Two depth cameras look out of the robot's nose, each on a bracket of its own, so 400 a year. Please design the bracket.

The datum is the point on the chassis floor straight below the centre of the camera's window. The centre of the window's outer face is 54 mm above it, and the window leans back 17.9 degrees. The camera is 80 x 22 x 24 mm and weighs 60 g. Its front must stand 5 mm behind that outer face, parallel to it and centred. In its back are two M3 threads, 50 mm apart and 7 mm deep. Its lead, 4 mm thick with a USB plug already fitted, leaves from the middle of the back.

The floor is 6 mm plate with two 4.5 mm holes, 40 mm apart, 3 mm ahead of the datum. Screws enter from below. It is dry in there, but the robot shakes over joints in the floor.

One bend does the job: a foot on the floor and a back plate that leans 17.9 degrees, parallel to the window. The plate's front face then lies 29 mm behind the window's outer face, which is the 5 mm gap plus the camera's depth.

I use 4 mm S235, laser-cut, bent at 5 mm inside radius, tumbled and zinc plated. It is far stiffer than 60 g asks for, but the thickness makes the thread: M4 x 10 screws through the 6 mm floor fill the foot's two tapped holes and end flush.

The back plate has 3.4 mm holes for M3 x 10 screws, which enter the camera by 6 of its 7 mm. It is 66 mm wide, 8 mm past each screw.

A closed hole for the lead would have to pass the USB plug. Instead a 16 mm slot runs from the camera's axis out through the top edge, and the lead is laid in.

CAD program (FreeCAD, mm):

```python
"""Camera bracket. z points up and the camera looks toward -y. The origin lies on the ground, 56 mm straight below the datum on the chassis floor."""

import math
import FreeCAD as App
import Part
from FreeCAD import Vector

SIDES = (1, -1)  # left, right
PLATE_T, PLATE_R = 4, 5
CLEAR = {3: 3.4, 4: 4.5, 5: 5.5, 6: 6.6, 8: 9}
NOSE_T = 3
LEDGE_Z, PLATEAU_Z = 77, 132
FACET_ANGLE = 21
NOSE_LEAN = 19
WINDOW_Z = 110
FLOOR_Z = 50
FLOOR_T = 6
FLOOR_TOP = FLOOR_Z + FLOOR_T

FACET_TILT = math.degrees(math.atan(NOSE_LEAN * math.cos(math.radians(FACET_ANGLE)) / (PLATEAU_Z - LEDGE_Z)))
ON_WINDOW = App.Placement(Vector(0, 0, WINDOW_Z), App.Rotation(Vector(1, 0, 0), 90 - FACET_TILT))
CAMERA, CAMERA_GAP, CAMERA_PITCH = (80, 22, 24), NOSE_T + 2, 50
CAMERA_FEET = [(s * 20, -3) for s in SIDES]

tilt, depth = math.radians(FACET_TILT), CAMERA_GAP + CAMERA[2] + PLATE_T
back_y, back_z, over = depth * math.cos(tilt), WINDOW_Z - depth * math.sin(tilt), CAMERA[1] / 2 + 2

# Section of the bent sheet, with both bend radii about one centre
half_width = CAMERA_PITCH / 2 + 8
front_y = CAMERA_FEET[0][1] - 10
corner_y = back_y - (back_z - FLOOR_TOP) * math.tan(tilt)
bend = math.pi / 2 - tilt
outer_r = PLATE_R + PLATE_T
centre = Vector(-half_width, corner_y - outer_r * math.tan(bend / 2), FLOOR_TOP + outer_r)


def on_bend(radius, angle):
    """The point on a bend arc, at an angle from its lowest point."""
    return centre + Vector(0, math.sin(angle), -math.cos(angle)) * radius


front_low = Vector(-half_width, front_y, FLOOR_TOP)
front_high = Vector(-half_width, front_y, FLOOR_TOP + PLATE_T)
top_back = Vector(-half_width, back_y + over * math.sin(tilt), back_z + over * math.cos(tilt))
top_front = top_back + Vector(0, -math.cos(tilt), math.sin(tilt)) * PLATE_T
section = [
    Part.LineSegment(front_low, on_bend(outer_r, 0)),
    Part.Arc(on_bend(outer_r, 0), on_bend(outer_r, bend / 2), on_bend(outer_r, bend)),
    Part.LineSegment(on_bend(outer_r, bend), top_back),
    Part.LineSegment(top_back, top_front),
    Part.LineSegment(top_front, on_bend(PLATE_R, bend)),
    Part.Arc(on_bend(PLATE_R, bend), on_bend(PLATE_R, bend / 2), on_bend(PLATE_R, 0)),
    Part.LineSegment(on_bend(PLATE_R, 0), front_high),
    Part.LineSegment(front_high, front_low),
]
bracket = Part.Face(Part.Wire([c.toShape() for c in section])).extrude(Vector(2 * half_width, 0, 0))

feet = [Part.makeCylinder(4 / 2, FLOOR_TOP + PLATE_T, Vector(x, y, 0)) for x, y in CAMERA_FEET]

window = [Part.makeCylinder(CLEAR[3] / 2, 2 * depth, Vector(s * CAMERA_PITCH / 2, 0, 0), Vector(0, 0, -1)) for s in SIDES]
# open at the top: the camera's lead lies in sideways
slot_r = 16 / 2
slot = [
    Part.Arc(Vector(-slot_r, 0, 0), Vector(0, -slot_r, 0), Vector(slot_r, 0, 0)),
    Part.LineSegment(Vector(slot_r, 0, 0), Vector(slot_r, CAMERA[1], 0)),
    Part.LineSegment(Vector(slot_r, CAMERA[1], 0), Vector(-slot_r, CAMERA[1], 0)),
    Part.LineSegment(Vector(-slot_r, CAMERA[1], 0), Vector(-slot_r, 0, 0)),
]
window.append(Part.Face(Part.Wire([c.toShape() for c in slot])).extrude(Vector(0, 0, -2 * depth)))

for tool in feet + [w.transformed(ON_WINDOW.toMatrix()) for w in window]:
    bracket = bracket.cut(tool)

result = bracket
Part.show(result)
```
